Each drive wheel of an indoor care robot hangs on a sprung arm, one left and one right, 100 a year. Measured from the wheel's axis, the arm turns on an M10 shoulder screw 160 mm ahead and 26 below, and bolts to the end of a 20 × 40 mm cross bar centred 104 ahead and 11 below, with M5 threads 12 apart and 4 mm dowels 30 apart, both upright; on the axis it joins a gearhead (32 mm pilot, four M5 on 45) to a bearing housing with the same pilot and a 56 mm flange, with a 25 mm coupling between them. A 16 mm spring presses down 62 behind and 18 below, around a rubber stop, and a second stop stands 50 ahead with its top 25 below; the arm swings 4 degrees up and 4.5 down, and must take 500 N from the wheel.

Gearhead and bearing housing have to share one axis, so I put both pilots in a single 32 mm through bore, which also passes the coupling. The arm is milled from 20 mm thick aluminium 6061-T6, with outline, bore, pivot thread and bar holes in one set-up.

All holes run straight through and the spring's cup sits at mid-thickness, so the same piece turned over serves the other side.

The cup is 16.6 mm wide and 4 deep. It keeps the spring in place, and its floor meets the upper stop. At full bump that stop takes 500 × 160/222 = 360 N. About 22 mm further in, where the 14 mm high tail begins to thicken towards the hub, this bends the arm with 360 × 22/653 = 12 MPa, far below yield.

Ahead of the hub the underside lies 16 mm below the axis, which leaves 9 mm above the lower stop for the droop. At the cross bar the arm is about 45 mm high, to back the bar's whole end.

The part in build123d (millimetres):

```python
"""Swing arm. The same both ways round, so that one piece serves both sides.

It is drawn lying on its side: from the wheel's axis, X points ahead and Y up. Sizes named _Y and _Z are the robot's: ahead of that axis, and up from the floor.
"""

from math import cos, radians, sin
from build123d import *

WHEEL_D = 150
AXLE_Z = WHEEL_D / 2
PILOT_D = 32
GEAR_PCD = 45
ARM_T = 20
FLANGE_D = 56
PIVOT_Y = 160
PIVOT_Z = 49
SPRING_Y = -62
PIVOT_AT, TAIL_Y, TAIL_TOP, NOSE_R, ARM_FILLET = (PIVOT_Y, PIVOT_Z - AXLE_Z), -74, -14, 12, 12
ARM_UNDER, ARM_TOP = [(0, -16), (62, -16), (88, -32)], [(120, 12), (0, 12)]
BAR_AT = (104, -11)
BAR_SCREW_PITCH = 12
BAR_DOWEL_PITCH = 30
CUP_D = 16.6
CUP_L = 4
DOWEL_D = 4
CLEAR = {3: 3.4, 4: 4.5, 5: 5.5, 6: 6.6}
UP = (Align.CENTER, Align.CENTER, Align.MIN)
SIDES = (1, -1)


def polar(centre, radius, angle):
    return centre[0] + radius * cos(radians(angle)), centre[1] + radius * sin(radians(angle))


def two(centre, pitch, angle=0):
    return [polar(centre, i * pitch / 2, angle) for i in SIDES]


def circle_of(diameter, count, start=45):
    return [polar((0, 0), diameter / 2, start + 360 * k / count) for k in range(count)]


BAR_SCREWS, BAR_DOWELS = two(BAR_AT, BAR_SCREW_PITCH, 90), two(BAR_AT, BAR_DOWEL_PITCH, 90)


def round_bar(diameter, start, end, mode=Mode.ADD):
    with Locations((0, 0, min(start, end))):
        Cylinder(diameter / 2, abs(end - start), align=UP, mode=mode)


def bore(diameter, start, end):
    round_bar(diameter, start, end, Mode.SUBTRACT)


def rims(builder, *wanted):
    """The round edges on the Z axis with these (diameter, z)."""
    circles = builder.edges().filter_by(GeomType.CIRCLE)
    return [e for e in circles for d, z in wanted if abs(2 * e.radius - d) < 0.01 and (e.arc_center - Vector(0, 0, z)).length < 0.01]


def arm_outline():
    (pivot, level), low = PIVOT_AT, -FLANGE_D / 2
    nose = [(pivot + NOSE_R, level - NOSE_R), (pivot + NOSE_R, level + NOSE_R)]
    with BuildSketch(mode=Mode.PRIVATE) as outline:
        Polygon((TAIL_Y, TAIL_TOP), (TAIL_Y, low), (0, low), *ARM_UNDER, (pivot - NOSE_R, level - NOSE_R), *nose, *ARM_TOP, (0, TAIL_TOP), align=None)
        Circle(FLANGE_D / 2)
        fillet(outline.vertices().filter_by(lambda v: TAIL_Y < v.X < pivot and abs(v.X) > 1 and abs(v.Y) > 1), ARM_FILLET)
        fillet(outline.vertices().filter_by(lambda v: v.X > pivot + NOSE_R - 1), 8)
        fillet(outline.vertices().filter_by(lambda v: v.X < TAIL_Y + 1), 2)
    return outline.sketch


with BuildPart() as arm:
    extrude(arm_outline(), ARM_T)
    bore(PILOT_D, 0, ARM_T)
    chamfer(rims(arm, (PILOT_D, 0), (PILOT_D, ARM_T)), 0.4)
    for points, hole in ((circle_of(GEAR_PCD, 4) + BAR_SCREWS, CLEAR[5]), (BAR_DOWELS, DOWEL_D + 0.1), ([PIVOT_AT], 10)):
        with Locations(*points):
            bore(hole, 0, ARM_T)
    with Locations(Pos(SPRING_Y, TAIL_TOP, ARM_T / 2) * Rot(90, 0, 0)):
        bore(CUP_D, 0, CUP_L)

result = arm.part
```
